This part joins a drone's rotor arm to its folding hinge: it turns by up to 125° on a 10 mm pin between two fork plates 66 mm apart, which end 60 mm out along the open arm, with a 2 mm shim at each. Measured from the pin's axis, with x along the open arm and y toward the latch, it takes a 50 mm carbon tube on the line y = 14 from x = 56 onward, a 10 mm latch pin 22 mm long at (60, 58), and two stop pads of 18 x 6.5 mm, whose faces lie at x = −18.65, y = 30.5, 27 mm above and below the middle, and press with up to 3.2 kN each. Full thrust is 520 N upward at x = 742; a 13 mm cable bundle and an 8 mm hose must pass the pin into the tube, the part is sprayed and hosed down, and 120,000 are needed a year.

Ribs, a collar, latch ears and a cable passage in one piece call for die casting, in A380. Bare, this alloy would corrode under the spray, so the casting is coated, save on its fits. At the pin the body is 62 mm high, which fills the fork with its shims. Thrust gives 520 N x 0.742 m = 386 N m; along a 10 mm bore 62 mm long that peaks at about 60 MPa. Behind the pin the body is rounded to 19 mm, so that it turns past the stops, while its heels are squared to cover the pads fully.

The collar is 60 mm outside and bonds the tube over 56 mm, where the moment makes a peak pressure of about 13 MPa. A window 48 mm high on the latch side lets cables and hose into the tube. Pockets from both sides leave ribs instead of thick metal.

Machining is left to the fits: the collar is bored, the shim lands are faced, the pin holes are reamed, and an M5 thread is tapped for a screw that secures the tube. A slide forms the collar's core, and a second one, along the pin's axis, cores the pin's hole.

CAD program (FreeCAD, mm):

```python
"""Arm root."""

import math

import FreeCAD as App
import Part
from FreeCAD import Vector

ARM_OFFSET = 14
STOP_Y = 30.5
BUFFER = (18, 6.5, 2)
PIVOT_D = 10
ROOT_H, ROOT_R, ROOT_LENGTH, ROOT_FLANK, ROOT_CHEEK = 31, 19, 72, 42.8, 24
COLLAR_D, COLLAR_END, TUBE_START, ROOT_PIN_X = 60, 112, 56, 96
TUBE_D = 50
GLUE_GAP = 0.1
LUG_PIN = (60, 58)
CROSS_PIN_D = 10
ROOT_FLANGE = (66, 38)


def outline(points, inset=0, z=0):
    """A convex polygon at height z, moved inward by inset; a third number on a point is its corner radius."""
    turn = sum(a[0] * b[1] - b[0] * a[1] for a, b in zip(points, [*points[1:], points[0]]))
    if turn < 0:
        points = points[::-1]
    corners = []
    for i, p in enumerate(points):
        before, after = points[i - 1], points[(i + 1) % len(points)]
        d0 = Vector(p[0] - before[0], p[1] - before[1], 0).normalize()
        d1 = Vector(after[0] - p[0], after[1] - p[1], 0).normalize()
        c = d0.dot(d1)
        inward = Vector(-d0.y - d1.y, d0.x + d1.x, 0) * (1 / (1 + c))
        at = Vector(p[0], p[1], z) + inward * inset
        radius = p[2] if len(p) > 2 else 0
        if radius:
            radius -= inset
            reach = radius * math.sqrt((1 - c) / (1 + c))
            middle = at + inward * (radius * (1 - 1 / inward.Length))
            corners.append([at - d0 * reach, middle, at + d1 * reach])
        else:
            corners.append([at])
    edges = []
    for corner, following in zip(corners, corners[1:] + corners[:1]):
        if len(corner) == 3:
            edges.append(Part.Arc(*corner).toShape())
        edges.append(Part.LineSegment(corner[-1], following[0]).toShape())
    return Part.Wire(edges)


def rect(x0, x1, y0, y1, r=0):
    return [(x0, y0, r), (x1, y0, r), (x1, y1, r), (x0, y1, r)]


def pad(points, y0, y1, draft):
    """A solid along Y from y0 to y1, drawn in x and -z; it narrows toward y1."""
    inset = abs(y1 - y0) * math.tan(math.radians(draft))
    solid = Part.makeLoft([outline(points), outline(points, inset, y1 - y0)], True, True)
    solid.Placement = App.Placement(Vector(0, y0, 0), App.Rotation(Vector(1, 0, 0), -90))
    return solid


def plate(points, z0, z1):
    return Part.Face(outline(points, z=z0)).extrude(Vector(0, 0, z1 - z0))


r, cheek = COLLAR_D / 2, ROOT_H + 0.9
axis = Vector(1, 0, 0)

halves = []
for flank in (-ROOT_R, ROOT_FLANK):
    halves.append(pad([(-ROOT_R - 2, ROOT_H - 0.3), (ROOT_LENGTH, ROOT_H - 0.3, 3), (ROOT_LENGTH, 0.3 - ROOT_H, 3), (-ROOT_R - 2, 0.3 - ROOT_H)], ARM_OFFSET, flank, 1))
    for s in (1, -1):
        halves.append(pad(rect(ROOT_FLANGE[0], ROOT_LENGTH, s * (ROOT_H - 6), s * ROOT_FLANGE[1], 1.5), ARM_OFFSET, flank, 1))  # flanges ahead of the fork
part = halves[0].fuse(halves[1:]).removeSplitter()
part = part.common(plate([(0.4 - ROOT_R, -ROOT_R - 0.5, ROOT_R), (80, -ROOT_R - 0.5), (80, 46), (0, 46), (0.3 - ROOT_R, STOP_Y + BUFFER[0] / 2), (-ROOT_R, ARM_OFFSET)], -40, 40))
part = part.fuse(pad(rect(-11, 11, -cheek, cheek), ARM_OFFSET, -11, 1)).removeSplitter()  # lands for the shims

columns, rows = [(8, 20), (23, 44), (47, 68)], [(-27, -11), (-8, 8), (11, 27)]
part = part.cut([pad(rect(*x, *z, 2), -ROOT_R, 4, 2) for x in columns for z in rows])
# stepped pockets round the pivot: the deep end first, then the shallow end running out of it
part = part.cut([pad(rect(-16, -7.5, *z, 2), -ROOT_R, 4, 2) for z in rows])
part = part.cut([pad([(-12, z0), (5, z0, 2), (5, z1, 2), (-12, z1)], -ROOT_R, -8.5, 2) for z0, z1 in rows])
part = part.cut([pad(rect(26, 68, s * 13, s * 27, 2), ROOT_FLANK, 22, 2) for s in (1, -1)])
part = part.removeSplitter()

# collar, as (radius, distance along the arm)
profile = [(0, 7), (r - 2.5, 7), (r - 1.5, ROOT_LENGTH - 2), (r, ROOT_LENGTH - 2), (r, COLLAR_END - 0.5), (r - 6, COLLAR_END), (0, COLLAR_END), (0, 7)]
section = Part.Face(Part.makePolygon([Vector(x, ARM_OFFSET, radius) for radius, x in profile]))
part = part.fuse(section.revolve(Vector(0, ARM_OFFSET, 0), axis, 360)).removeSplitter()

clip = plate([(46, 36), (72, 36), (68, LUG_PIN[1] + 8, 7), (52, LUG_PIN[1] + 8, 7)], -20, 20)
for s in (1, -1):
    ear = pad(rect(LUG_PIN[0] - 16, LUG_PIN[0] + 14, s * 2.4, s * 11), 38, LUG_PIN[1] + 10, 1)
    part = part.fuse(ear.common(clip)).removeSplitter()

part = part.cut(pad(rect(-40, 22, -ROOT_CHEEK, ROOT_CHEEK, 5), ROOT_FLANK + 1, 8, 1.5))  # cable way

# the room in the collar, and the seat of the tube
part = part.cut(Part.makeCone(21.8, 22.8, TUBE_START - 12, Vector(12, ARM_OFFSET, 0), axis))
part = part.cut(Part.makeCylinder(TUBE_D / 2 + GLUE_GAP, COLLAR_END + 1 - TUBE_START, Vector(TUBE_START, ARM_OFFSET, 0), axis))

for s in (1, -1):
    part = part.cut(Part.makeCylinder(20, cheek + 1 - ROOT_H, Vector(0, 0, s * ROOT_H), Vector(0, 0, s)))

DOWN = Vector(0, 0, -1)
part = part.cut(Part.makeCylinder((PIVOT_D + 0.1) / 2, 2 * ROOT_H + 4, Vector(0, 0, ROOT_H + 1), DOWN))
part = part.cut(Part.makeCylinder((CROSS_PIN_D + 0.1) / 2, 26, Vector(*LUG_PIN, 12), DOWN))
# M5 thread through the collar wall
part = part.cut(Part.makeCylinder(5 / 2, 9, Vector(ROOT_PIN_X, ARM_OFFSET - COLLAR_D / 2 - 1, 0), Vector(0, 1, 0)))

result = part.removeSplitter()
Part.show(result)
```
